- The wall closes one side of a heated water tank and carries the pump's suction pipe.
- Datum: the middle of the tank's length, on the underside of its floor.
- The tank's floor and two ends are one folded 2 mm sheet, 1,200 mm long and 405 mm high outside, with 4 mm outside radii at its corners. The wall closes its open edge.
- Suction pipe: 57 × 2 mm, square to the wall outside, with its axis 539 mm toward the loading end and 105 mm up. It carries 31 m³/h.
- Drawer runners and the tank's top are welded to the wall later.
- Water stands up to 290 mm deep, alkaline or clean, at up to 80 °C.
- Yearly need: 80.

Nothing here asks for a fold, so the wall is a flat laser-cut plate of stainless 304. It covers the full 1,200 × 405 mm outline and is welded against the edge of the folded sheet. Its 4 mm corner radii follow the tank's outside bends, so the seam runs round without a step.

The thickness is 2 mm, the same as the tank, so both sides of the seam melt alike. As a check, I put the full 2.8 kPa of the deepest water over the whole height, with hinged edges. That gives 87 MPa, and the real load is less.

The single hole is 53 mm, the pipe's bore and not its outside. The pipe stands on the outer face and is welded round, and the water meets no step. From the pipe to the nearer end of the plate there are 32 mm, enough for that weld. The plate is brushed, which breaks its cut edges.

The model, in FreeCAD:

```python
"""Hot suction wall."""

import FreeCAD as App
import Part
from FreeCAD import Vector

DECK_Z = 180
PUMP_Y = 800
PUMP_PORT = 160
PORT_H = 105
FLANGE_T = 16
FLANGE_NECK = 10
GASKET = 2
PIPE_BORE = 53
ELBOW_R = 76
NECK_Y = PUMP_PORT + GASKET + FLANGE_T + FLANGE_NECK  # from a pump's axis
SUCTION_Y = PUMP_Y - NECK_Y - ELBOW_R
TANK_Y = 1075
TANK_L = 1200
TANK_Z = 585
TANK_T = 2


def tank_wall():
    wall = Part.makeBox(TANK_T, TANK_L, TANK_Z - DECK_Z, Vector(0, -TANK_L / 2, 0))
    corners = [e for e in wall.Edges if abs(e.BoundBox.XLength - TANK_T) < 0.01]
    return wall.makeFillet(2 * TANK_T, corners)


bore = Part.makeCylinder(
    PIPE_BORE / 2, TANK_T + 2, Vector(-1, SUCTION_Y - TANK_Y, PORT_H), Vector(1, 0, 0)
)

result = tank_wall().cut(bore)
Part.show(result)
```
